Steering fin for a torpedo-shaped underwater vehicle. Three of this hand go on each vehicle, which makes 30 a year.

Heights count from the hull's axis, with the fin pointing up and the bow ahead. The hull's skin is at 100 mm. The fin turns ±30 degrees with a vertical shaft, which ends in a half-round tang of 7 mm radius, from 103 to 136. The tang's flat lies on the shaft's centre plane and faces starboard; the metal is to port. It has M3 threads at 110 and 130, for countersunk screws from starboard.

At 2.5 m/s we want up to 65 N of lift from each fin. The servo can spare about 2.5 N m against the water. Handling knocks reach 100 N sideways at the tip. The fin must stay within 260 mm of the axis and lives in sea water and sunlight.

At 2.5 m/s the water's dynamic pressure is 3.2 kPa, so 65 N at a lift coefficient near 1.2 takes 0.017 m². A blade from 103 to 236 mm, with 140 mm of chord at the root and 115 at the tip, gives that and clears the hull by 3 mm.

The trailing edge runs straight, 61 mm behind the shaft. Lift then acts about 35 mm ahead of the shaft and asks 65 x 0.035 = 2.3 N m, within what the servo can spare.

I mill it from acetal plate, which doesn't corrode and gives under a knock. Plain acetal chalks and turns brittle in sunlight, so the plate must be a UV-stabilised grade. The section is a symmetric foil, about 8.5 mm thick at the root and 5.5 at the tip, with a 1.5 mm blunt trailing edge. Just beyond the tang, 100 N at the tip makes less than 20 MPa.

A pocket 14.1 mm wide, cut to the centre plane from port, takes the tang. About 3.5 mm of blade stays behind it for the two countersunk heads. The blade's corners have a 4 mm radius, the pocket's 2.5 mm.

The model, in build123d:

```python
"""Fin."""

import math
from collections import namedtuple
from build123d import *

EDGE = 0.4  # how far a countersinking tool reaches above its hole's place
FIN_ROOT, FIN_TIP, FIN_TRAIL = 103, 236, 61
FIN_CHORDS, FIN_THICKNESSES, FIN_EDGE, FIN_CORNER = (140, 115), (8, 5), 1.5, 4
TANG_D, TANG_END, TANG_SCREWS, TANG_SCREW_D, TANG_SCREW_HOLE, TANG_SCREW_HEAD = 14, 136, (110, 130), 3, 3.2, 3.1
TANG_TURNS = (0, 180, 0, 0)  # degrees about the shaft, for the upper, starboard, lower and port fins; this hand has 0
SINK = 2.24  # ISO 10642 head, in thread diameters


def radial(x, angle, r):
    """A place on the hull whose z points outward and whose x points forward."""
    return Pos(x, 0, 0) * Rot(angle, 0, 0) * Pos(0, 0, r)


def lifted(places, height):
    return [place * Pos(0, 0, height) for place in places]


FIN_SCREWS = [Pos(0, 0, r) * radial(0, 90, 0) for r in TANG_SCREWS]
Drilling = namedtuple("Drilling", "place d depth thread thread_depth sink reamed", defaults=(0, 0, 0, False))


def plain(places, d, depth, sink=0, reamed=False):
    return [Drilling(place, d, depth, sink=sink, reamed=reamed) for place in places]


def drill(holes):
    """Cuts drilled, tapped and countersunk holes into the piece that is being built."""
    tools = []
    for hole in holes:
        r, mouth = hole.d / 2, max(hole.d, hole.thread) / 2
        points = [(EDGE, 0), (EDGE, hole.sink / 2 + EDGE), (mouth - hole.sink / 2, mouth)] if hole.sink else [(0, 0), (0, mouth)]
        if hole.thread:
            points += [(-hole.thread_depth, mouth), (-hole.thread_depth, r)]
        with BuildPart() as tool:
            revolve(upright(*points, (-hole.depth, r), (-hole.depth - 0.6 * r, 0)))
        tools.append(hole.place * tool.part)
    add(tools, mode=Mode.SUBTRACT)


def half_section(*points, origin=0):
    """A sketch through (station, radius) points; a third number is the radius of the arc that ends there."""
    with BuildSketch() as sketch:
        with BuildLine():
            for a, b in zip(points, points[1:] + points[:1]):
                start, end = (a[0] - origin, a[1]), (b[0] - origin, b[1])
                if len(b) == 3:
                    RadiusArc(start, end, b[2])
                else:
                    Line(start, end)
        make_face()
    return sketch.sketch


def upright(*points):
    """The same for a piece that is turned about z: (height, radius) points."""
    return Plane.ZX * half_section(*points)


def foil(chord, thickness, height):
    """A symmetric NACA four-digit section with a blunt trailing edge."""
    flank = []
    for k in range(1, 13):
        s = 1 - math.cos(k * math.pi / 24)
        half = 5 * thickness * (0.2969 * math.sqrt(s) - 0.126 * s - 0.3516 * s**2 + 0.2843 * s**3 - 0.1036 * s**4)
        flank.append((chord * (1 - s) - FIN_TRAIL, half + s * FIN_EDGE / 2))
    skin = [*flank[::-1], (chord - FIN_TRAIL, 0), *[(x, -y) for x, y in flank]]
    with BuildSketch(Plane.XY.offset(height)) as section:
        with BuildLine():
            add(Edge.make_spline(skin, parameters=list(range(len(skin)))))
            Line(skin[-1], skin[0])
        make_face()
    return section.sketch


def fin_blank():
    with BuildPart() as fin:
        loft([foil(*section) for section in zip(FIN_CHORDS, FIN_THICKNESSES, (FIN_ROOT, FIN_TIP))], ruled=True)
    return fin.part


def fin_outline():
    """It runs just clear of the leading edge."""
    root, tip = (chord - FIN_TRAIL + 0.1 for chord in FIN_CHORDS)
    return [(-FIN_TRAIL, FIN_ROOT), (root, FIN_ROOT), (tip, FIN_TIP), (-FIN_TRAIL, FIN_TIP)]


def fin_plan():
    with BuildSketch(Plane.XZ) as plan:
        Polygon(*fin_outline(), align=None)
        fillet(plan.vertices(), FIN_CORNER)
    return plan.sketch


def tang_seat(turn):
    with BuildSketch(Plane(Rot(0, 0, turn) * Pos(0, 0, (FIN_ROOT + TANG_END) / 2) * radial(0, -90, 0))) as seat:
        RectangleRounded(TANG_D + 0.1, TANG_END - FIN_ROOT + 5, 2.5)
    return seat.sketch


turn = TANG_TURNS[0]

with BuildPart() as fin:
    add(fin_blank())
    extrude(fin_plan(), TANG_D, both=True, mode=Mode.INTERSECT)
    extrude(tang_seat(turn), TANG_D, mode=Mode.SUBTRACT)
    drill(plain([Rot(0, 0, turn) * place for place in lifted(FIN_SCREWS, TANG_SCREW_HEAD + 1)], TANG_SCREW_HOLE, 6, TANG_SCREW_D * SINK + 2))

result = fin.part
```
